- Carries one end of a battery pack across the bottom of a steel vehicle hull, and keeps the pack off the belly, which stones may dent by 15 mm.
- Hull: 353.9 mm between its inner side faces; flat floor of 3 mm steel. Both can be welded to. The sides are put on after this part, up against its ends.
- Pack: 48 kg, 300 mm wide, centred in the hull. At each of two supports, 200 mm apart along the hull, it has two flat screw ears, 4 mm thick, with 6.6 mm holes 163 mm either side of the centreline.
- The pack's underside may be at most 30 mm above the floor; a tray lies over it.
- Load: the pack at 2 g, shared by two supports, so 470 N on this one.
- Damp air, some dust. The pack is lowered in from above.
- 160 a year.

The pack needs a straight, level bar from wall to wall, so I saw it from square tube: 25.4 mm, with a 2.3 mm wall, 353.9 mm long. Its height alone gives the clearance: 25.4 mm, more than the 15 mm dent and under the 30 mm limit.

Even if the floor gave no help, 470 N spread over the span bends it with 470 × 0.354 / 8 = 21 N m. The modulus is about 1,500 mm³, so 14 MPa. Strength isn't the question; the tube is S355 like much of a welded hull, and is welded to floor and sides.

A 2.3 mm wall is too thin for a good M6 thread. I drill two 9 mm holes in the top wall, 163 mm either side of the middle, for blind rivet nuts. The holes are countersunk to 11 mm, so that the nuts' heads lie flush and the ears sit flat on the tube.

The model, in CadQuery:

```python
"""Floor rib. It runs along z, across the hull, from the middle of one end; x is up."""

import cadquery as cq

RIVET_HOLE = 9
RIVET_SINK = 11
T_HULL = 3.04
LEG_WALL = 2.3
HULL_X = 180
WALL_X = HULL_X - T_HULL
BATTERY_FEET = [(x, y) for y in (-100, 100) for x in (-163, 163)]
FLOOR_RIB = 25.4


def square_tube(size, wall, length):
    bore = size - 2 * wall
    outer = cq.Workplane("XY").rect(size, size).extrude(length).edges("|Z").fillet(wall + 0.5)
    inner = cq.Workplane("XY").rect(bore, bore).extrude(length).edges("|Z").fillet(0.5)
    return outer.cut(inner)


rib = (
    square_tube(FLOOR_RIB, LEG_WALL, 2 * WALL_X)
    .copyWorkplane(cq.Workplane("YZ", origin=(FLOOR_RIB / 2, 0, WALL_X)))
    .pushPoints([(0, x) for x, _ in BATTERY_FEET[:2]])
    .cskHole(RIVET_HOLE, RIVET_SINK, 90, depth=LEG_WALL + 1)
)

result = rib
```
